The hub joins a soft tyre to the axle of a cat toy, and the owner must be able to pull it off by hand. Take z = 0 at the tyre's crown, positive outward. The tyre is moulded over the hub, has a 13 mm radius and reaches from −5.5 to 7.6. The steel axle is 3 mm thick and ends at 7.3; it has a groove 2.4 mm across from −3.6 to −2.3, and flats 2.1 mm apart from 2.4 outward. A fixed 5 mm bearing neck ends at −4.4, and the body's flank stands at −7.2. A landing puts 285 N on the crown, and the motor gives up to 6 mN m. Hair must be kept from the neck, and a lamp in the flank should make the wheel glow. Two a toy make 200,000 a year, moulded without slides.

Polycarbonate is tough, lets the lamp's light through and bonds to a TPU tyre. The hub is a hollow drum of 8.6 mm radius with a 2.2 mm wall. Its rim reaches to −6.3, so it covers the end of the neck by 1.9 mm and still clears the flank by 0.9.

The bore is 3.1 mm, and outward of 2.4 it has flats 2.2 mm apart for the torque. Four slits, 0.6 mm wide, free two fingers of the central boss. Each finger has a 0.3 mm barb for the axle's groove. The barbs lead in at 30° and back out at 45°, so a pull releases them, at an estimated 17 to 30 N.

Four ribs tie the boss's two stiff sides to the drum, so they, not the fingers, steady the wheel. A pin through the nose forms the flatted hole and the space behind the barbs, and the core forms the rest, so no slide is needed.

CAD program (FreeCAD, mm):

```python
"""Wheel hub."""

import math
import FreeCAD as App
import Part
from FreeCAD import Vector

TYRE_OUTSIDE = 7.7
HUB_R, HUB_RIM, HUB_NOSE_R = 8.6, -6.3, 2.7
HUB_WALL, HUB_SHOULDER, HUB_ROUND = 2.2, 4.6, 3.5
HUB_FLOOR = HUB_SHOULDER - HUB_WALL
HUB_BOSS_R, HUB_BOSS_END, HUB_RIB, HUB_RIB_TURN, HUB_PLAY = 3.1, -3.8, 1.3, 66, 0.1
SLIT_WIDE, SLIT_TURN, SLIT_DRAFT = 0.6, 42, 1.5
BARB_HIGH, BARB_WIDE, BARB_LAND, BARB_LEAD, BARB_BACK = 0.3, 1.2, 1, 30, 45  # the last two are angles to the axle
CORE_DRAFT = 1
AXLE_D = 3
AXLE_FLATS = 2.1
ORIGIN, UP = Vector(0, 0, 0), Vector(0, 0, 1)


def slope(degrees):
    return math.tan(math.radians(degrees))


def pin(x, y, z, d, long, draft=CORE_DRAFT):
    """A drafted pin, d across at its tip at z; its root lies long above it (below, if negative)."""
    direction = Vector(0, 0, 1 if long > 0 else -1)
    return Part.makeCone(d / 2, d / 2 + abs(long) * slope(draft), abs(long), Vector(x, y, z), direction)


def bar(x, z, long, wide, high, draft):
    """A drafted bar, long by wide at z and centred on x; it widens toward its other end, high above (below, if negative)."""
    def outline(grow, level):
        a, b = long / 2 + grow, wide / 2 + grow
        corners = [(x - a, -b), (x + a, -b), (x + a, b), (x - a, b), (x - a, -b)]
        return Part.makePolygon([Vector(px, py, level) for px, py in corners])

    return Part.makeLoft([outline(0, z), outline(abs(high) * slope(draft), z + high)], True, True)


def two_flats(d, play=0):
    """The section of the axle where its flats, toward +y and -y, drive; with play, the bore that takes it."""
    r, y = (d + play) / 2, (AXLE_FLATS + play) / 2
    x = math.sqrt(r**2 - y**2)
    return Part.Face(Part.Wire([
        Part.LineSegment(Vector(-x, -y, 0), Vector(x, -y, 0)).toShape(),
        Part.Arc(Vector(x, -y, 0), Vector(r, 0, 0), Vector(x, y, 0)).toShape(),
        Part.LineSegment(Vector(x, y, 0), Vector(-x, y, 0)).toShape(),
        Part.Arc(Vector(-x, y, 0), Vector(-r, 0, 0), Vector(-x, -y, 0)).toShape(),
    ]))


def hub_drum(inset=0):
    """The hub's drum, solid: a drafted skirt and a round shoulder."""
    r, top = HUB_R - inset, HUB_SHOULDER - inset
    drum = Part.makeCone(r, r - (top - HUB_RIM) * slope(CORE_DRAFT), top - HUB_RIM, Vector(0, 0, HUB_RIM))
    return drum.makeFillet(HUB_ROUND - inset, [e for e in drum.Edges if e.BoundBox.ZMin > top - 0.01])


def hub_nose():
    return pin(0, 0, TYRE_OUTSIDE, 2 * HUB_NOSE_R, HUB_SHOULDER - TYRE_OUTSIDE)


bore, barb, land = (AXLE_D + HUB_PLAY) / 2, AXLE_D / 2 - BARB_HIGH, HUB_BOSS_END + BARB_LAND
hub = hub_drum().cut(hub_drum(HUB_WALL))
hub = hub.fuse(hub_nose()).removeSplitter()
hub = hub.fuse(pin(0, 0, HUB_BOSS_END, 2 * HUB_BOSS_R, HUB_FLOOR - HUB_BOSS_END)).removeSplitter()

# they back the two stiff sides of the boss
rib = bar((HUB_R + HUB_BOSS_R) / 2 - 0.5, HUB_BOSS_END + 2, HUB_R - HUB_BOSS_R, HUB_RIB, HUB_SHOULDER - HUB_BOSS_END, 0.6)
rib_limit = hub_drum(HUB_WALL / 2)
for turn in (-HUB_RIB_TURN, HUB_RIB_TURN):
    for angle in (turn, turn + 180):
        hub = hub.fuse(rib.rotated(ORIGIN, UP, angle).common(rib_limit))
hub = hub.removeSplitter()

hub = hub.cut(Part.makeCylinder(bore, HUB_FLOOR - HUB_BOSS_END, Vector(0, 0, HUB_BOSS_END)))
hub = hub.cut(two_flats(AXLE_D, HUB_PLAY).translated(Vector(0, 0, HUB_FLOOR)).extrude(Vector(0, 0, TYRE_OUTSIDE)))

slit = bar(0, HUB_FLOOR, 2 * HUB_BOSS_R + 0.4, SLIT_WIDE, HUB_BOSS_END - HUB_FLOOR, SLIT_DRAFT)
for turn in (-SLIT_TURN, SLIT_TURN):
    hub = hub.cut(slit.rotated(ORIGIN, UP, turn))
hub = hub.removeSplitter()

profile = Part.makePolygon([
    Vector(barb, 0, HUB_BOSS_END),
    Vector(barb + 1, 0, HUB_BOSS_END),
    Vector(barb + 1, 0, land + 1 / slope(BARB_BACK)),
    Vector(barb, 0, land),
    Vector(barb, 0, HUB_BOSS_END),
])
barbs = Part.Face(profile).revolve(ORIGIN, UP, 360)
barbs = barbs.common(Part.makeBox(2 * HUB_R, BARB_WIDE, 2 * HUB_R, Vector(-HUB_R, -BARB_WIDE / 2, -HUB_R)))
hub = hub.fuse(barbs).removeSplitter()
hub = hub.cut(pin(0, 0, land - 0.25, 2 * barb, -BARB_LAND, BARB_LEAD))  # lead-in

result = hub.removeSplitter()
Part.show(result)
```
